- Job: stops a cabinet door as it shuts, and gives the door's lock something to hold behind.
- Datum: x runs from the upright's side face into the door opening; y runs inward from the door's outer face.
- Upright: stainless square tube, 50 mm, 1.5 mm wall.
- Door: the end of its folded edge must stop at y = 20. That edge lies at x = 2 to 3.5.
- Lock cam: 16 mm wide, turns in behind the strike. Its front face is at y = 22.2 and its tip reaches x = 7.
- Lock case: fills the space from x = 25 onward, as deep as y = 22.
- Load: a 100 N pull on the locked door.
- Dry room, wiped with alcohol.
- 80 a year.

The door must stop at y = 20 and the cam passes at 22.2, so 2 mm sheet fits between with 0.2 mm to spare. I laser-cut it from 304, which welds to the stainless upright and stands the alcohol. It needs no bend.

It reaches 16 mm into the opening. The cam's tip is at 7 mm, so 9 mm of cam lies behind the strike, and the lock case stays 9 mm clear.

With 100 N at the free edge, and only the 16 mm behind the cam counted, the stress at the weld is 100 x 16 / (16 x 2² / 6) = 150 MPa. That is below the 205 MPa yield of 304. The strike is 50 mm tall, which spreads the load further and gives length for the weld. The two free corners are rounded to 4 mm, because hands pass them when the cabinet is open.

The part in CadQuery (millimetres):

```python
"""Door strike. The upright's side face is x = 0 and the opening lies toward -x; z runs inward, from the brief's y = 20."""

import cadquery as cq

CAP_T = 2
STRIKE = (16, 50)


result = (
    cq.Workplane("XY")
    .box(STRIKE[0], STRIKE[1], CAP_T, centered=(False, True, False))
    .translate((-STRIKE[0], 0, 0))
    .edges("|Z and <X")
    .fillet(4)
)
```
